A flat gearbox at the end of a vacuum robot's brush needs its cover. It closes the box and carries the outer ends of the shafts.

Datum: the motor's axis on the joint with the case; x along the gear train, z away from the case.

- Case rim: a belt round four circles, at x 0, 18.9, 37.5 and 57.9 mm, with radii 15.5, 17.6, 17 and 8.8 mm.
- Screw posts for 2.2 mm screws: x 8.3, y ±18.9 and x 42.3, y ±18.8.
- Two fixed steel pins, 2 mm, at x 18.9 and 37.5, end at z 5.7.
- The gears reach z 4.1 and need a little end play.
- Output gear: an acetal journal of 5.4 mm at x 57.9, from z 4.1 to 6.2, turning at about 1,250 rpm. The shaft load is 44 N in a jam.
- The chassis leaves room up to z 8.
- Greased inside, dust and hair outside; 50,000 a year.

Because the output journal is acetal, the lid is PA6: the two run well together with grease, and no separate bush is needed. It is moulded without side cores.

The lid follows the case's rim with walls of 1.6 mm. Its roof lies between z 4.6 and 6.4, inside the 8 mm allowed. Round bosses come down from the roof to z 4.3 and leave the gears 0.2 mm of play at this end.

The pin holes are 2.1 mm wide and blind, so each pin is held at both ends and can't work its way out. The case grips the pins tightly, and the lid slips over them.

The journal runs in a 5.6 mm hole over 1.9 mm of length. If the lid took the whole 44 N, the pressure would be 44 / (5.4 × 1.9) = 4.3 MPa, acceptable for a short jam. A hole right through the roof would let fine dust and hair into the grease, past the journal's 0.2 mm of clearance. This one therefore ends blind at z 6.6, under a round cap 9 mm wide that rises to z 7.4. The journal, with its 0.2 mm of play, reaches z 6.4 at most, and the cap stays 0.6 mm inside the 8 mm allowed. Four ears, 1.8 mm thick, take the screws through 2.5 mm holes.

The model, in build123d:

```python
"""Roller gear lid. Its joint with the case lies at z 7 here, so heights are 7 more than in the brief."""

import math
from build123d import *

RIB_DRAFT = 0.6  # on outer walls, cap, ears and cavity; the bosses have 5
SMALL_CLEAR = 2.5
MODULE = 0.6
ROLLER_PINION = 13
SECOND = (50, 14)
IDLER = 48
ROLLER_GEAR = 20
BOX_WALL = 1.6
BOX_SEAM = 7
BOX_ROOF = 11.6
BOX_TOP = 13.4
GEAR_Z = 2.3
GEAR_H = 8.8
END_PLAY = 0.2
PIN_D, PIN_L, PIN_Z = 2, 12, 0.7  # between blind holes
EAR_D = 5.8


def stations(*pairs):
    """Where the shafts of a train lie along its line, from the motor on."""
    return [sum(MODULE * (a + b) / 2 for a, b in pairs[:k]) for k in range(len(pairs) + 1)]


ROLLER_PAIRS = [(ROLLER_PINION, SECOND[0]), (SECOND[1], IDLER), (IDLER, ROLLER_GEAR)]
ROLLER_AT = stations(*ROLLER_PAIRS)
ROLLER_HULL = [(0, 15.5), (ROLLER_AT[1], 17.6), (ROLLER_AT[2], 17), (ROLLER_AT[3], 8.8)]
ROLLER_EARS = [(x, s * y) for s in (1, -1) for x, y in ((8.3, 18.9), (42.3, 18.8))]


def discs(points, d):
    with BuildSketch() as s:
        with Locations(*points):
            Circle(d / 2)
    return s.sketch


def disc(d, at=(0, 0)):
    return discs([at], d)


def slot(a, b, w):
    with BuildSketch() as s:
        with Locations(((a[0] + b[0]) / 2, (a[1] + b[1]) / 2)):
            SlotCenterToCenter(math.dist(a, b), w, rotation=math.degrees(math.atan2(b[1] - a[1], b[0] - a[0])))
    return s.sketch


def merged(sketches):
    first, *rest = sketches
    return first + rest if rest else first


def figure(*steps):
    """A closed outline through points; a step of two points is an arc through the first to the second, a list is a spline."""
    edges, at = [], steps[0]
    for step in (*steps[1:], steps[0]):
        if isinstance(step, list):
            edges.append(Edge.make_spline([at, *step]))
            at = step[-1]
        elif isinstance(step[0], tuple):
            edges.append(Edge.make_three_point_arc(at, *step))
            at = step[1]
        elif step != at:
            edges.append(Edge.make_line(at, step))
            at = step
    face = Face(Wire(edges))
    return Sketch([face if face.normal_at().Z > 0 else -face])


def hull(circles, inset=0):
    """A belt round circles (x, radius) that lie on the x axis."""
    circles = [(x, r - inset) for x, r in circles]
    on = lambda c, a: (c[0] + c[1] * math.cos(a), c[1] * math.sin(a))
    turns = [math.acos((a[1] - b[1]) / (b[0] - a[0])) for a, b in zip(circles, circles[1:])]
    steps = [on(circles[0], -turns[0])]
    for k in range(1, len(circles) - 1):
        steps += [on(circles[k], -turns[k - 1]), (on(circles[k], -(turns[k - 1] + turns[k]) / 2), on(circles[k], -turns[k]))]
    steps += [on(circles[-1], -turns[-1]), (on(circles[-1], 0), on(circles[-1], turns[-1]))]
    for k in range(len(circles) - 2, 0, -1):
        steps += [on(circles[k], turns[k]), (on(circles[k], (turns[k - 1] + turns[k]) / 2), on(circles[k], turns[k - 1]))]
    return figure(*steps, on(circles[0], turns[0]), (on(circles[0], math.pi), steps[0]))


def prism(sketch, z0, z1, draft=RIB_DRAFT, on=Plane.XY):
    """The sketch at height z0, narrowing by its draft on the way to z1."""
    solids, way = [], Vector(0, 0, z1 - z0)
    for face in sketch.faces():
        solid = Solid.extrude(face.moved(Pos(0, 0, z0)), way)
        if draft:
            sides = [f for f in solid.faces() if abs(f.normal_at().Z) < 0.5]
            solid = solid.draft(sides, Plane((0, 0, z0), z_dir=way), draft)
        solids.append(solid.moved(on.location))
    return solids


def pad(sketch, z0, z1, draft=RIB_DRAFT, on=Plane.XY):
    add(prism(sketch, z0, z1, draft, on))


def pocket(sketch, z0, z1, draft=RIB_DRAFT, on=Plane.XY):
    add(prism(sketch, z0, z1, draft, on), mode=Mode.SUBTRACT)


def bore(points, d, z0, z1, on=Plane.XY):
    pocket(discs(points, d), z0, z1, 0, on)


def inside_corners(part):
    """The edges where two faces meet in a sharp inside corner."""
    first, found = {}, []
    for face in part.faces():
        for edge in face.edges():
            normal = face.normal_at(edge @ 0.5)
            if edge in first and normal.cross(first[edge]).dot(edge % 0.5) < -0.5:
                found.append(edge)
            first[edge] = normal
    return found


def cove(builder, r, where=lambda middle: True):
    """Rounds the sharp inside corners that a moulding has so far, or those whose middle lies in a certain place."""
    fillet([edge for edge in inside_corners(builder.part) if where(edge @ 0.5)], r)


def level(*heights):
    return lambda middle: any(abs(middle.Z - z) < 0.01 for z in heights)


def lugs(points, d=EAR_D):
    """Ears that reach in to the wall of a box."""
    inward = lambda x, y: (x - 2.5, y - 0.9) if abs(y) < 6 else (x, y - math.copysign(2.5, y))
    return merged([slot(p, inward(*p), d) for p in points])


def gear_lid(lid, circles, ears, pins):
    pad(hull(circles), BOX_SEAM, BOX_TOP)
    pad(lugs(ears), BOX_SEAM, BOX_SEAM + 1.8)
    pocket(hull(circles, BOX_WALL), BOX_SEAM, BOX_ROOF)
    cove(lid, 0.5, level(BOX_ROOF))
    pad(discs([(x, 0) for x in pins], 5), BOX_ROOF + 0.5, GEAR_Z + GEAR_H + END_PLAY, 5)
    bore([(x, 0) for x in pins], PIN_D + 0.1, BOX_SEAM, PIN_Z + PIN_L + 0.15)
    bore(ears, SMALL_CLEAR, BOX_SEAM, BOX_TOP)


out = (ROLLER_AT[3], 0)
with BuildPart() as lid:
    gear_lid(lid, ROLLER_HULL, ROLLER_EARS, ROLLER_AT[1:3])
    pad(disc(9, out), BOX_ROOF + 0.5, GEAR_Z + GEAR_H + END_PLAY, 5)
    pad(disc(9, out), BOX_TOP - 0.5, BOX_TOP + 1)  # cap that keeps dust out of the journal's blind hole
    bore([out], 5.6, BOX_SEAM, BOX_TOP + 0.2)

result = lid.part
```
